Two of these beams carry the nine wheel shafts of a pallet conveyor on a rail cart, one at each end of the shafts. Heights are from the top of the beam's two supports, lengths from its middle.

- Shafts: 266.7 mm apart, the fifth in the middle. Each has a pillow block with a foot of 184 x 54 mm and two M14 bolts 137 mm apart. The feet stand at a height of 88 mm.
- Supports: one M12 bolt at 785 mm either way, on the same line as the block bolts.
- Four 40 mm square struts, centred 37 mm up, join both beams. They end 42 mm inboard of the bolt line.
- All nuts must be reached from outside once the struts are in.
- Worst load: 9.8 kN down on an end block.
- A sensor splitter needs two M5 threads, 160 mm apart, 530 mm off the middle and 61 mm up.
- Room: 1,215 mm either way. 80 a year.

An end block stands 282 mm beyond its support, so 9.8 kN bends the beam with 2.8 kN m. A channel 88 mm high and 70 wide, of 6 mm S235, takes that at about 92 MPa at the support's bolt hole.

The web stands inboard, flat against the struts' ends for welding, and the open side faces out, where a spanner reaches every nut. The blocks sit off the web and try to twist the beam; the struts hold it. But the bare sheet under an end block would be too weak: 9.8 kN, 39 mm off the web's middle, bends flange and web crosswise with 382 N m. Over some 230 mm of 6 mm sheet that would make about 277 MPa, and S235 yields at 235. So a 6 mm rib, 76 mm high and 60 deep, stands under the middle of each end block, 1,067 mm either way, welded to the web and both flanges. Its inner corners are clipped by 8 mm to clear the bends, which leaves it 60 mm high at the web; there it takes the 382 N m at about 106 MPa. It stands between the block's two nuts, so a spanner still reaches them.

The bolt line, 42 mm from the web's outer face, puts the feet from 15 to 69 mm. They clear the bend, which ends at 12, and stay on the flange. The length of 2,330 mm carries the end feet fully.

Holes of 15.5 mm let the blocks be lined up before tightening. Laser cutting and bending suit 80 a year: all holes are cut in the flat, to one datum, and no rolled channel has to be drilled 22 times. The two ribs are laser cut as well, and welded in after bending.

CAD program (build123d, mm):

```python
"""Deck channel."""

from build123d import *

UP = (0, 0, 1)
DOWN = (0, 0, -1)
RIGHT = (1, 0, 0)
FAR = (0, 1, 0)
SIDES = (-1, 1)
CLEAR = {4: 4.5, 5: 5.5, 6: 6.6, 8: 9, 10: 11, 12: 13.5, 14: 15.5}  # clearance holes, ISO 273
CROSS_Z = 275
STRINGER_X = 785
CHAIN = dict(pitch=25.4, roller=15.88, width=17.02, tooth=16.2, high=21.08, plates=(4.2, 3.1), teeth=13)
LOOP, DRIVE = dict(CHAIN, links=34), dict(CHAIN, links=30)  # from shaft to shaft, and up from the gearmotor
SHAFT_PITCH, DRIVE_DROP = [(chain["links"] - chain["teeth"]) / 2 * chain["pitch"] for chain in (LOOP, DRIVE)]
SHAFT_XS = [(k - 4) * SHAFT_PITCH for k in range(9)]
UCP_E = 137
CHANNEL_L, CHANNEL_H, CHANNEL_W, CHANNEL_T, CHANNEL_Y = 2330, 88, 70, 6, 396
END_RIB_D, END_RIB_CLIP = 60, 8  # a rib welded in under each end block; its clipped corners clear the bends
BLOCK_Y = CHANNEL_Y + 42
OVERHANG_HOLE = (300, 336)
SPLITTER, SPLITTER_SCREW = (-530, OVERHANG_HOLE[1]), 80


def at(x=0, y=0, z=0, way=UP, across=None):
    """A place whose own z points along way."""
    return Plane((x, y, z), x_dir=across or (UP if way[2] == 0 else RIGHT), z_dir=way).location


def rod(d, z0, z1, mode=Mode.ADD):
    with Locations((0, 0, (z0 + z1) / 2)):
        Cylinder(d / 2, abs(z1 - z0), mode=mode)


def drill(d, points, way, depth):
    with Locations(*[at(*p, way) for p in points]):
        rod(d, 0, depth, Mode.SUBTRACT)


def outline(points):
    """A face through corners (x, y) or (x, y, radius)."""
    with BuildSketch() as face:
        area = sum(a[0] * b[1] - a[1] * b[0] for a, b in zip(points, [*points[1:], points[0]]))
        Polygon(*[p[:2] for p in (points if area > 0 else points[::-1])], align=None)
        for x, y, radius in (p for p in points if len(p) == 3):
            fillet(face.vertices().sort_by_distance((x, y, 0))[0], radius)
    return face.sketch


def folded(points, t, r=None):
    """The section of a bent sheet, t thick to the left of the line through points, with inside radius r."""
    line, r = [Vector(p) for p in points], r or t
    lefts = [Vector(0, 0, 1).cross(b - a).normalized() for a, b in zip(line, line[1:])]
    face, back = [], []
    for k, p in enumerate(line):
        before, after = lefts[max(k - 1, 0)], lefts[min(k, len(lefts) - 1)]
        q, turn = p + (before + after) * (t / (1 + before.dot(after))), before.cross(after).Z
        face.append((p.X, p.Y, r + t * (turn > 0)) if turn else (p.X, p.Y))
        back.append((q.X, q.Y, r + t * (turn < 0)) if turn else (q.X, q.Y))
    return outline(face + back[::-1])


def along_x(section, x0, x1):
    extrude(Plane.YZ.offset(x0) * section, x1 - x0, RIGHT)


out = BLOCK_Y - CHANNEL_Y
low, high = CHANNEL_T, CHANNEL_H - CHANNEL_T  # between the flanges; the web's inner face lies at low too
end_rib = outline([(low, low + END_RIB_CLIP), (low + END_RIB_CLIP, low), (low + END_RIB_D, low),
                   (low + END_RIB_D, high), (low + END_RIB_CLIP, high), (low, high - END_RIB_CLIP)])
with BuildPart() as channel:
    along_x(folded([(CHANNEL_W, CHANNEL_H), (0, CHANNEL_H), (0, 0), (CHANNEL_W, 0)], CHANNEL_T), -CHANNEL_L / 2, CHANNEL_L / 2)
    for x in (SHAFT_XS[0], SHAFT_XS[-1]):
        along_x(end_rib, x - CHANNEL_T / 2, x + CHANNEL_T / 2)
    drill(CLEAR[14], [(x + s * UCP_E / 2, out, CHANNEL_H) for x in SHAFT_XS for s in SIDES], DOWN, CHANNEL_T)
    drill(CLEAR[12], [(s * STRINGER_X, out, 0) for s in SIDES], UP, CHANNEL_T)
    drill(5, [(s * SPLITTER_SCREW - SPLITTER[0], 0, SPLITTER[1] - CROSS_Z) for s in SIDES], FAR, CHANNEL_T)

result = channel.part
```
